This is the upright pivot on which the front caster of a robot vacuum swivels. Heights are from the floor. The caster's fork has a 4.2 mm bore from 27.8 to 36 mm, and must hang on the stem when the robot is lifted; below the bore, the caster's roller reaches up to 25.7 mm. The fork's top bears on the chassis at 36 mm, so the robot's weight bypasses the stem. Above that the chassis has a 4.1 mm bore up to 43 mm, then two sprung fingers whose barbs close to 3.3 mm across at 51 to 51.3 mm, with ramps both ways. The stem must snap in from below and pull out by hand. At a door sill the fork can be pushed back with 29 N at 18 mm height. The floor may be wet from mopping. Yearly need: 300,000.

The sill sets the diameter. 29 N acts 18 mm below the chassis bore, which makes 0.52 N m. A 4 mm pin has a section modulus of 6.3 mm³, so it sees about 83 MPa, well below the yield of 304 stainless, which also stands the wet floor.

The head is 6.8 mm across and 1.7 mm thick and carries the fork when the robot is lifted. It takes only about 4.9 mm of 4 mm wire, so one heading blow forms it, with no turning and hardly any waste.

Near the top a groove is rolled in, 3.2 mm across and 1.7 mm long, from 50 to 51.7 mm. The fingers' barbs drop into it with 0.1 mm to spare on the diameter. The tip above it tapers over 0.9 mm and spreads the fingers on the way in.

Snapping home sets the head's thickness. In the assembled caster only the roller can push the stem up, and its top stops at 25.7 mm when the fork meets the chassis. A head 1.2 mm thick has its underside at 26.4 mm, 0.7 mm above the roller. The groove's upper edge then only reaches 51 mm, 0.3 mm short of the barbs' upper edge at 51.3 mm, and the caster can drop out when the robot is lifted. With 1.7 mm the groove's edge gets to 51.5 mm, past the barbs, whose upper ramps draw the stem up the rest of the way. The head's underside at 25.9 mm then clears the roller by 0.2 mm.

CAD program (build123d, mm):

```python
"""Caster stem."""

from build123d import *

CASTER_D = 26
STEM_D = 4
STEM_FOOT = CASTER_D + 1.6
STEM_HEAD = (6.8, 1.7)  # thick enough for the roller to push the stem home
STEM_NECK = 3.2
STEM_CATCH = 51
STEM_GROOVE, STEM_TOP = (STEM_CATCH - 1, STEM_CATCH + 0.7), STEM_CATCH + 2.6
ADD = Mode.ADD
AXIS = [(0, 0)]


def poly(points, corner=0):
    """A closed outline. A point with four numbers is reached by an arc through the first two."""
    edges = [Edge.make_three_point_arc(a[-2:], b[:2], b[2:]) if len(b) == 4 else Edge.make_line(a[-2:], b) for a, b in zip(points, [*points[1:], points[0]])]
    with BuildSketch() as outline:
        add(Face(Wire(edges)))
        if corner:
            fillet(outline.vertices(), corner)
    return outline.sketch


def turned(profile, places=AXIS, mode=ADD):
    """Revolves a profile of (radius, height) about upright axes."""
    solid = Solid.revolve(Plane.XZ * poly(profile).face(), 360, Axis.Z)
    add([Pos(x, y) * solid for x, y in places], mode=mode)


r, head, neck, (low, high), end = STEM_D / 2, STEM_HEAD[0] / 2, STEM_NECK / 2, STEM_GROOVE, STEM_TOP
with BuildPart() as stem:
    shank = [(r, STEM_FOOT), (r, low), (neck, low), (neck, high), (r, high), (r, end - 0.9), (r - 0.5, end), (0, end)]
    turned([(0, STEM_FOOT - STEM_HEAD[1]), (head, STEM_FOOT - STEM_HEAD[1]), (head, STEM_FOOT), *shank])

result = stem.part
```
